- Locates the magnet bell of a small flooded thruster motor. The propeller is screwed to the bell, so no drive torque passes through this part.
- Datum: front face of the bearing tube, lengths aft. Two polymer bushes sit in the tube's ends, at 0 and 30 mm. Pressed in, they close to a bore of about 4.00 mm. Their flanges are 0.75 mm thick.
- The bell's hub runs from 30.9 to 35 mm and has a 3.98 mm bore. It must never slip.
- A collar of 4 mm bore sits from -0.9 to -6.3 mm. Its M3 set screw at -3.6 holds the rotor in against up to about 35 N astern.
- 6,300 rpm, with harbour water as the only lubricant.
- 400 a year.

Fit and corrosion decide this part, not strength: 35 N over about 12 mm² is 3 MPa. I turn it from stainless steel 316 and grind the journal, since a plastic bush wears quickly on a rough surface.

It is 42 mm long, from -7 to 35. Up to the bell's hub it measures 3.96 mm, which leaves 0.04 mm of play in bushes that close to 4.00. From 30.9 on it is 4 mm, for a press fit in the bell's 3.98 mm bore. 

Near the front end a flat 4 mm long, cut 0.5 mm below the 4 mm size, takes the set screw. Any burr the screw raises then stays below the round, and the collar still comes off. Chamfers of 0.3 mm lead both ends in.

The model, in CadQuery:

```python
"""Shaft."""

import cadquery as cq

TUBE_L = 30
BUSH_FLANGE = (9.5, 0.75)
END_PLAY = 0.15
BELL_END = 35
BELL_HUB_Z = TUBE_L + BUSH_FLANGE[1] + END_PLAY
SHAFT_D, SHAFT_START, FLAT_DEPTH, FLAT = 4, -7, 0.5, (-5.5, -1.5)
JOURNAL_D = 3.96  # ground so up to the rotor's seat, since the bushes close to 4 as they are pressed in

shaft = (
    cq.Workplane("XY", origin=(0, 0, SHAFT_START))
    .circle(JOURNAL_D / 2)
    .extrude(BELL_HUB_Z - SHAFT_START)
    .faces(">Z")
    .workplane()
    .circle(SHAFT_D / 2)
    .extrude(BELL_END - BELL_HUB_Z)
    .faces("<Z or >Z")
    .edges()
    .chamfer(0.3)
)
flat = cq.Workplane("XY", origin=(0, SHAFT_D / 2 - FLAT_DEPTH, FLAT[0])).box(
    SHAFT_D, SHAFT_D, FLAT[1] - FLAT[0], centered=(True, False, False)
)

result = shaft.cut(flat)
```
